- Holds the driven end of a brush roller on a floor scrubber, from inside the roller.
- Datum: inner face of the end plate, on the roller's axis.
- End plate: 4 mm thick, with a 16.2 mm hole on the axis and three countersunk M3 screws on a 26 mm circle, reaching 6 mm past the datum.
- Bearings: two sealed 12 × 28 × 8, side by side, put in from the roller's side.
- A 12 mm shaft runs through them and out past the plate.
- The roller's tube, 37 mm bore, turns round the part. Its drive dog starts 27 mm in.
- Load: belt pull of up to 280 N, 11 mm outside the datum.
- Wet, with hair and grit.
- 4,000 a year.

The roller sets the envelope: 37 mm across and 27 mm deep. A 35 mm body, 26 mm long, stays 1 mm clear of the turning tube all round and leaves 3.5 mm of wall round the bearings.

It is turned from 6061-T6 bar. The bearing seat is bored to 27.99 mm, a light press used with retaining compound. The bearings fill the inner 16 mm. The solid end next to the plate takes M3 threads 7 mm deep, which hold the belt's tilting moment of 280 × 11 = 3.1 N m.

A 16 mm spigot centres the carrier in the plate, so the screws don't have to locate it. The spigot is 3 mm long and stays 1 mm below the plate's outer face. Its 13 mm hole clears the shaft. A relief 1 mm deep keeps the seat's shoulder off the bearing's inner ring.

The part in CadQuery (millimetres):

```python
"""Bearing carrier. Two 6001 bearings, inside the roller's core; z = 0 seats on the end plate."""

import cadquery as cq

CARRIER_D, CARRIER_L, CARRIER_SPIGOT, CARRIER_PCD = 35, 26, 16, 26  # bearing carrier
BEARING = (12, 28, 8)
SEAT_PRESS = 0.01


def tapped(points, d, depth):
    """A blind threaded hole, with its drilled run-out."""
    core = {3: 2.5, 4: 3.3, 5: 4.2, 6: 5}[d]
    thread = points.circle(d / 2).extrude(-depth)
    drilled = points.circle(core / 2).extrude(-(depth + 3 * (d - core)))
    return thread.union(drilled)


def carrier_profile():
    r, seat, deep, spigot = CARRIER_D / 2, (BEARING[1] - SEAT_PRESS) / 2, 2 * BEARING[2] - CARRIER_L, CARRIER_SPIGOT / 2
    return [(seat + 0.5, -CARRIER_L), (r, -CARRIER_L), (r, 0), (spigot, 0), (spigot, 2.5), (spigot - 0.5, 3), (6.5, 3), (6.5, deep + 1), (10, deep + 1), (10, deep), (seat, deep), (seat, 0.5 - CARRIER_L)]


carrier = cq.Workplane("XZ").polyline(carrier_profile()).close().revolve(360, (0, 0, 0), (0, 1, 0))
screws = cq.Workplane("XY").polarArray(CARRIER_PCD / 2, 0, 360, 3)
carrier = carrier.cut(tapped(screws, 3, 7))

result = carrier
```
